- Closes the top of a CO2 incubator's cabinet. Spilled liquid must not run into the mains parts at the rear.
- Datum: x from the middle, y back from the front face, z up from the bench. Upper face at z 905.
- Side panels: inner faces at x ±384, screws at y 20 and 312, z 890. Their rear edges are folded inward at y 624.
- Front frame: back face at y 1.5, screws at x ±105 and ±310, z 896.
- Rear connector panel: outer face at y 626, top edge at z 903, screw points at the same x and z. On its outside are the mains inlet and switch, up to z 852.5. The plug stands out to y 647.5 and its guard to y 649.
- Insulation on the side panels reaches up to z 877. A foam panel, 716 × 499 × 25 mm, is stuck under this part.
- An earth wire with an M4 ring terminal arrives on the right, behind y 565.
- Load: the foam, and hands wiping with 70 % ethanol.
- Quantity: 3,000 a year.

Spills decide the rear edge. The top runs on past the connector panel and folds down outside it, lapping it by 16.5 mm, so liquid drips off behind the cabinet. A fold inside the panel would lead it into the mains bay.

A plain rear fold ends at y 627, straight above the mains inlet and switch, and liquid drips onto them. So a lip at its foot is turned out by 27 mm, sloping down by 10°, to y 654. That is 5 mm past the plug's guard, and a drop 5 mm wide falls clear of it. The lip's corners are rounded by 3 mm and its edges brushed smooth before coating, for the hands that wipe there.

The side folds stand inside the side panels, and left open, the side seams and the notches at the rear corners let liquid seep into the mains bay. Once the cover is screwed on, both seams are filled with a bead of silicone sealant, 2 mm wide and deep, and the notches are closed with it. The sealant is a neutral-cure one, as the acid from the other kind attacks zinc. Whoever takes the cover off must cut the beads, and lay new ones afterwards.

The part is 1 mm galvanised steel, laser-cut, folded down on all four edges and powder-coated. The side folds fit between the side panels. They are 24.5 mm high and end 3.5 mm above the side insulation, with 9.5 mm of sheet under the screws. They stop at y 623, 1 mm short of the side panels' rear folds. The front and rear folds are 18.5 mm high, without the lip.

At the front and sides the tapping screws bite into this part, so the holes are 3.2 mm. At the rear they bite into the panel, so the holes here are 4.5 mm.

A 4 mm hole in the right fold, at y 595, takes a pressed-in earth stud. The metal round it is kept free of paint.

The model, in OpenSCAD:

```openscad
// Top cover. Once it is screwed on, its side seams and rear notches are closed with silicone sealant.

$fn = 96;

W = 770;
D = 625;
H = 905;
T = 1;
FRAME_T = 1.5;
IN = W / 2 - T;
PILOT = 3.2;
CLEAR = 4.5;
TOP_SCREWS = [[20, 890], [312, 890]];
RAIL_SCREWS = [for (x = [-310, -105, 105, 310]) [x, 896]];   // the top cover's flanges to front frame and connector panel
TOP_EARTH = [595, 891];
LIP_Y = 654;   // the rear fold's lip drips here, past the mains plug and its guard
LIP_SLOPE = 10;
LIP_R = 3;

x = IN - T / 2;
z = H - T / 2;
y0 = FRAME_T + T / 2;
y1 = D + 1.5 * T;

module front(y) {
    translate([0, y, 0]) rotate([90, 0, 0]) children();
}

module side(x) {
    translate([x, 0, 0]) rotate([90, 0, 90]) children();
}

module holes(d, at, reach = 4) {
    for (p = at)
        translate([p[0], p[1], -reach]) cylinder(d = d, h = 2 * reach);
}

function arc(centre, r, from, to, steps = $fn / 4) =
    [for (i = [0:steps])
        let (angle = from + (to - from) * i / steps)
        centre + r * [cos(angle), sin(angle)]];

// Sheet with a flange folded down at each end, with an inside radius of one thickness.
// a and b are the middle lines of the flanges, z is that of the top.
module bent(a, b, flange, width) {
    left = [a + 1.5 * T, z - 1.5 * T];
    right = [b - 1.5 * T, z - 1.5 * T];
    low = z - flange;
    linear_extrude(width)
        polygon(concat(
            [[a - T / 2, low]],
            arc(left, 2 * T, 180, 90),
            arc(right, 2 * T, 90, 0),
            [[b + T / 2, low], [b - T / 2, low]],
            arc(right, T, 0, 90),
            arc(left, T, 90, 180),
            [[a + T / 2, low]]
        ));
}

// Lip turned out from the foot of the rear fold, with the same inside radius.
// It reaches up into the fold, and is drawn too long and too wide, to be trimmed below.
module lip(flange, width) {
    bend = [y1 + 1.5 * T, z - flange];
    turn = 270 - LIP_SLOPE;
    run = (LIP_Y - y1) * [cos(LIP_SLOPE), -sin(LIP_SLOPE)];
    under = arc(bend, 2 * T, 180, turn);
    over = arc(bend, T, turn, 180);
    linear_extrude(width)
        polygon(concat(
            [[y1 - T / 2, z - flange + T]],
            under,
            [under[len(under) - 1] + run, over[0] + run],
            over,
            [[y1 + T / 2, z - flange + T]]
        ));
}

difference() {
    union() {
        front(D - 2 * T) bent(-x, x, 24, D - 4 * T - FRAME_T);
        side(2 * T - IN) bent(y0, y1, 18, 2 * IN - 4 * T);
        intersection() {   // the lip, trimmed to the fold's width and with rounded corners
            side(-IN) lip(18, 2 * IN);
            linear_extrude(H) offset(r = LIP_R)
                square([2 * (IN - 2 * T - LIP_R), 2 * (LIP_Y - LIP_R)], center = true);
        }
    }
    front(y0) holes(PILOT, RAIL_SCREWS);
    front(y1) holes(CLEAR, RAIL_SCREWS);
    side(x) holes(4, [TOP_EARTH]);
    for (way = [-1, 1])
        side(way * x) holes(PILOT, TOP_SCREWS);
}
```
